We need the plate that ties a quadcopter's four arms together. One goes above the arms and an identical one below, so 1,000 a year, and they must be cheap.

Datum is the frame's centre, with x toward the tail. The arms are 3 mm thick and 16.7 mm wide, lie at 45 degrees and start 7 mm out. M3 screws cross at (±25, ±18) and (±22.5, ±27.7). Four more must sit on either a 20 or a 30.5 mm square. All are 12 mm long and need 5.5 mm of thread beyond plate, arm and plate.

A 12 mm battery strap passes at (0, ±15), running across the frame. The camera's M2.5 screw sits on the centre line near x = -27 and needs about 10 mm of fore-and-aft adjustment. Bare solder joints lie close above. Motors at (±72.5, ±72.5) pull 10 N each; a hard landing puts 50 N on one.

Between the arm roots, only these two plates carry the bending. Glass-epoxy sheet is stiff, cheap and insulating under the boards, and routing it needs no tool. The screws allow 1.75 mm at most, so I take 1.5 mm, which leaves 6 mm of thread.

Four lobes as wide as the arms reach 42 mm from the centre. That leaves 4.9 mm of laminate beyond each outer bolt hole.

The waist is 45.2 mm wide, or 25.2 mm net of the 14 mm centre opening and the strap slots. At 50 N, two plates bending separately see 50 x 72.5 / (2 x 25.2 x 1.5² / 6) = 192 MPa, against about 415. The margin must also cover twist and the higher stress at the openings' edges, so a landing test is needed. The waist corners have a 10 mm radius to spread that stress.

Diagonal 3.2 mm slots join the two board squares, so loosened screws can slide. The strap slots are 15 x 3 mm. The camera slot, 12.8 x 2.8 mm, gives 10 mm of adjustment.

CAD program (CadQuery, mm):

```python
"""Centre plate. One above and one below the arms."""

import math
import cadquery as cq

ARM_ANGLE = 45
PLATE_T = 1.5
STACK_SMALL, STACK_LARGE = 20, 30.5  # M3 flight controller patterns, 20 x 20 and 30.5 x 30.5
STANDOFF_X, STANDOFF_Y = 25, 18
BOLT_X, BOLT_Y = 22.5, 27.7
CENTRE_D = 14
M3_HOLE = 3.2  # holes and slots in the laminate
ARM_W = 16.7
LOBE_R, LOBE_CORNER_R = 42, 2
WAIST_Y, WAIST_R = 22.6, 10
NOSE_X, NECK_Y, NECK_R = -37.3, 19.3, 3
TAIL_X = 26  # floor of the hollow behind the standoffs
STRAP_Y, STRAP_L, STRAP_W = 15, 15, 3  # passes a 12 mm battery strap
CAMERA_X, CAMERA_L, CAMERA_W = -27.3, 12.8, 2.8
QUADRANTS = [(1, 1), (-1, 1), (-1, -1), (1, -1)]
STANDOFFS = [(i * STANDOFF_X, j * STANDOFF_Y) for i, j in QUADRANTS]
ARM_BOLTS = [(i * BOLT_X, j * BOLT_Y) for i, j in QUADRANTS]
STACK_SLOT_FROM, STACK_SLOT_TO = (side / math.sqrt(2) for side in (STACK_SMALL, STACK_LARGE))


def turned(point, angle):
    x, y = point
    a = math.radians(angle)
    return x * math.cos(a) - y * math.sin(a), x * math.sin(a) + y * math.cos(a)


def corners(body, y):
    """The body's upright edges at this distance from the X axis, on both sides."""
    return body.edges("|Z").filter(lambda e: abs(abs(e.Center().y) - y) < 0.01)


side_x, side_y = turned((LOBE_R, ARM_W / 2), ARM_ANGLE)
end_x, end_y = turned((LOBE_R, -ARM_W / 2), ARM_ANGLE)
waist_x = side_x - (side_y - WAIST_Y)
neck_x = end_x - (end_y - NECK_Y)

plate = (
    cq.Workplane("XY")
    .moveTo(end_x, end_y)
    .lineTo(side_x, side_y)
    .lineTo(waist_x, WAIST_Y)
    .lineTo(-waist_x, WAIST_Y)
    .lineTo(-side_x, side_y)
    .lineTo(-end_x, end_y)
    .lineTo(-neck_x, NECK_Y)
    .threePointArc((NOSE_X, 0), (-neck_x, -NECK_Y))
    .lineTo(-end_x, -end_y)
    .lineTo(-side_x, -side_y)
    .lineTo(-waist_x, -WAIST_Y)
    .lineTo(waist_x, -WAIST_Y)
    .lineTo(side_x, -side_y)
    .lineTo(end_x, -end_y)
    .threePointArc((TAIL_X, 0), (end_x, end_y))
    .close()
    .extrude(PLATE_T)
)
plate = corners(plate, WAIST_Y).fillet(WAIST_R)
plate = corners(plate, side_y).fillet(LOBE_CORNER_R)
plate = corners(plate, NECK_Y).fillet(NECK_R)

plate = (
    plate.faces(">Z")
    .workplane(origin=(0, 0, 0))
    .circle(CENTRE_D / 2)
    # the lower plate has the same slots
    .polarArray((STACK_SLOT_FROM + STACK_SLOT_TO) / 2, 45, 360, 4)
    .slot2D(STACK_SLOT_TO - STACK_SLOT_FROM + M3_HOLE, M3_HOLE)
    .pushPoints([(0, STRAP_Y), (0, -STRAP_Y)])
    .slot2D(STRAP_L, STRAP_W)
    .pushPoints([(CAMERA_X, 0)])
    .slot2D(CAMERA_L, CAMERA_W)
    .pushPoints(STANDOFFS + ARM_BOLTS)
    .circle(M3_HOLE / 2)
    .cutThruAll()
)

result = plate
```
